- One of four legs that hold a motor plate at the height of a treadmill walker's rope conduits.
- Above: a 10 mm plate, screwed down with a countersunk M8 x 25.
- Below: a floor rail 20 mm thick, screwed up with a countersunk M8 x 35.
- The distance between plate and rail is 687 mm.
- Load: a quarter of 42.5 kg, and a quarter of a 180 N sideways pull at the top, the most before the loose stand tips.
- The top should move less than 3 mm under that pull.
- Two people carry the whole stand, so mass counts.
- Eight a year.

Weight alone asks little of the leg; stiffness decides. Taken as a cantilever with 45 N at its end, a 30 mm round bar in aluminium bends 45 x 687³ / (3 x 69,000 x 39,760) = 1.8 mm. A 20 mm bar would bend five times as much.

Solid bar also lets both screws go straight into the ends, with no plugs or welded plates. The leg is then a sawn length of 6061-T6 with two tapped holes, at 1.3 kg; steel would weigh 3.8 kg.

Each M8 screw reaches 15 mm into the leg, nearly two diameters. The thread is 22 mm deep in a 26 mm hole, so the screw clamps before it bottoms. The ends are cut square, since their 30 mm faces keep the stand upright.

CAD program (build123d, mm):

```python
"""Stand leg."""

from build123d import *

STAND_AT = (-1250, 0, 722)
LEG_D = 30
LEG_HOLE = (22, 26)
FOOT_H = 15
RAIL = (700, 40, 20)
PITCH = {2: 0.4, 3: 0.5, 4: 0.7, 5: 0.8, 6: 1, 8: 1.25}
DRILL_POINT = 0.3  # of its diameter, at 118 degrees
UP_FROM = (Align.CENTER, Align.CENTER, Align.MIN)
LEG_L = STAND_AT[2] - RAIL[2] - FOOT_H


def lathe(profile):
    """A solid of revolution about Z from (radius, z) corners."""
    with BuildPart() as part:
        with BuildSketch(Plane.XZ):
            Polygon(*profile, align=None)
        revolve(axis=Axis.Z)
    return part.part


def blind_thread(d, thread, depth):
    """A tapped hole that goes down from z = 0 and ends in the drill's point."""
    core = (d - PITCH[d]) / 2
    return lathe([(0, 0), (0, -depth - 2 * DRILL_POINT * core), (core, -depth), (core, -thread), (d / 2, -thread), (d / 2, 0)])


def facing(point, way):
    """The place at a point with its Z along a direction."""
    return Location(Plane(point, z_dir=way))


with BuildPart() as leg:
    Cylinder(LEG_D / 2, LEG_L, align=UP_FROM)
    with Locations(facing((0, 0, 0), (0, 0, -1)), facing((0, 0, LEG_L), (0, 0, 1))):
        add(blind_thread(8, *LEG_HOLE), mode=Mode.SUBTRACT)

result = leg.part
```
